Design the piece that joins a heat press's sprung bed to its drawer slide, one on each side. Take as datum the point midway between the two fixing holes in the slide's moving rail: lengths along the rail, heights up, widths outwards from the rail's outer face.

- The rail has two 4.5 mm holes, 41 mm either side of the datum.
- The bed has two M5 studs pointing down, 55 mm either side and 16 mm out. Its underside is at height 46.1 mm.
- A spring round each stud, 10 mm in diameter and 14 mm long as fitted, stands between bed and bracket. A nut under the bracket limits the bed's rise, so each stud must slide freely.
- Crossbars under the bed leave 155 mm of length free.
- Allow 120 N down at one spring, when someone leans on the drawer.
- The bed must be adjustable lengthwise by 2 mm each way, to line up with the hot plate.
- 4,000 a year.

The rail offers an upright face and the springs need a level seat, so an angle folded from one sheet joins them. I use 2.28 mm S235, laser cut, folded and powder coated.

The spring length sets the flange's top at 46.1 − 14 = 32.1 mm. The flange is 26 mm wide, which leaves 10 mm beyond the studs. The upright leg runs down to 9 mm below the rail's middle, past the screw holes. At 139 mm long, the bracket keeps 8 mm from each crossbar.

With 120 N at 16 mm, the bend sees 1.9 Nm. If only 40 mm of its length helps, that is 55 MPa.

The two fixing holes are slots 10 mm long and 4.5 mm high, so M4 screws can shift 2.75 mm each way. The stud holes are 5.5 mm, loose enough for the bed to sink and rise without binding.

The part in CadQuery (millimetres):

```python
"""Bracket."""

import cadquery as cq

SHEET = 2.28
TRAY_T = 1.9
CLEAR = {3: 3.4, 4: 4.5, 5: 5.5, 6: 6.6, 8: 9}  # ISO 273 clearance holes
SLIDE_Z = 46
TRAY_TOP = 94
FLOAT_L = 14
FLOAT_PITCH, FLOAT_Y = 110, 16  # on the brackets' flanges
BRACKET_L, BRACKET_PITCH = 139, 82

top = TRAY_TOP - TRAY_T - FLOAT_L - SLIDE_Z
bracket = (
    cq.Workplane("YZ")
    .polyline([
        (0, -9),
        (0, top),
        (FLOAT_Y + 10, top),
        (FLOAT_Y + 10, top - SHEET),
        (SHEET, top - SHEET),
        (SHEET, -9),
    ])
    .close()
    .extrude(BRACKET_L / 2, both=True)
)

# Bend: inside radius SHEET
bracket = bracket.edges(cq.selectors.NearestToPointSelector((0, SHEET, top - SHEET))).fillet(SHEET)
bracket = bracket.edges(cq.selectors.NearestToPointSelector((0, 0, top))).fillet(2 * SHEET)

bracket = (
    bracket.copyWorkplane(cq.Workplane("XZ"))
    .rarray(BRACKET_PITCH, 1, 2, 1)
    .slot2D(10, CLEAR[4])  # room to line the bed up with the hot plate
    .cutBlind(-SHEET)
)
bracket = (
    bracket.copyWorkplane(cq.Workplane("XY", origin=(0, FLOAT_Y, top)))
    .rarray(FLOAT_PITCH, 1, 2, 1)
    .hole(CLEAR[5])
)

result = bracket
```
